- Keeps rain out of the card reader's window in the sloping steel front of a charging post, to IP54.
- Datum: middle of the window, on the steel's outer face; x across, y up.
- Steel: flat, with a window 51 x 92 mm, corners 5 mm.
- Plastic cover over it: barrel-shaped, 73 mm wide at the middle, 53 mm at the ends, 142 mm high, the four corners of its outline rounded to 14 mm. Its underside has a recess 2 mm deep inside a 2 mm rim, with 0.6 mm radii in the corners.
- Two pads in that recess, 12 mm across at y ±60, bear on the steel round the cover's screws. The screws end in closed, watertight nuts.
- The two screws give all the clamping force.
- Outdoors, -30 to +50 °C; the cover comes off for service.
- 2,000 a year.

The cover's pads fix the gap at 2 mm, so the thickness sets the squeeze. I take 3 mm closed-cell EPDM foam: (3 - 2) / 3 = 33%. It is die cut, as the part is flat.

- **Outline:** it follows the recess 0.6 mm inside its edge, clear of the corner radii. The opening matches the steel's window. About 5 mm of foam is left at the narrowest place, near the window's corners.
- **Screws:** each pad sits in a notch that is open to the end. A closed hole would leave a strip of only 1.8 mm outside it, which would tear and seal little. The screws may stay outside the seal because their nuts are closed. Between notch and window there are 7.4 mm.
- **Force:** about 3,300 mm² at 0.03 MPa is 99 N, or 50 N on each screw.

CAD program (build123d, mm):

```python
"""Reader gasket."""

from build123d import *

READER_W, READER_END_W, READER_H, READER_R = 73, 53, 142, 14
READER_SCREW_PITCH, READER_RECESS = 120, 9
READER_RIM = 2
READER_WINDOW = (51, 92, 5)  # in the steel, for the field
READER_PAD_D = 12
READER_GASKET_T = 3
ROOT_R = 0.6


def rounded(size, inset=0):
    """A rectangle (width, height, corner radius) about the origin."""
    with BuildSketch() as shape:
        RectangleRounded(size[0] - 2 * inset, size[1] - 2 * inset, size[2] - inset)
    return shape.sketch


def barrel_outline(inset=0):
    with BuildSketch() as shape:
        with BuildLine():
            for side in (-1, 1):
                ThreePointArc((side * READER_END_W / 2, -READER_H / 2), (side * READER_W / 2, 0), (side * READER_END_W / 2, READER_H / 2))
                Line((-READER_END_W / 2, side * READER_H / 2), (READER_END_W / 2, side * READER_H / 2))
        make_face()
        fillet(shape.vertices(), READER_R)
        if inset:
            offset(amount=-inset)
    return shape.sketch


with BuildPart() as gasket:
    with BuildSketch():
        add(barrel_outline(READER_RIM + ROOT_R))
        add(rounded(READER_WINDOW), mode=Mode.SUBTRACT)
        with GridLocations(0, READER_SCREW_PITCH + 2 * READER_RECESS, 1, 2):  # notches round the screw bosses
            SlotCenterToCenter(2 * READER_RECESS, READER_PAD_D + 2 * ROOT_R, rotation=90, mode=Mode.SUBTRACT)
    extrude(amount=READER_GASKET_T)

result = gasket.part
```
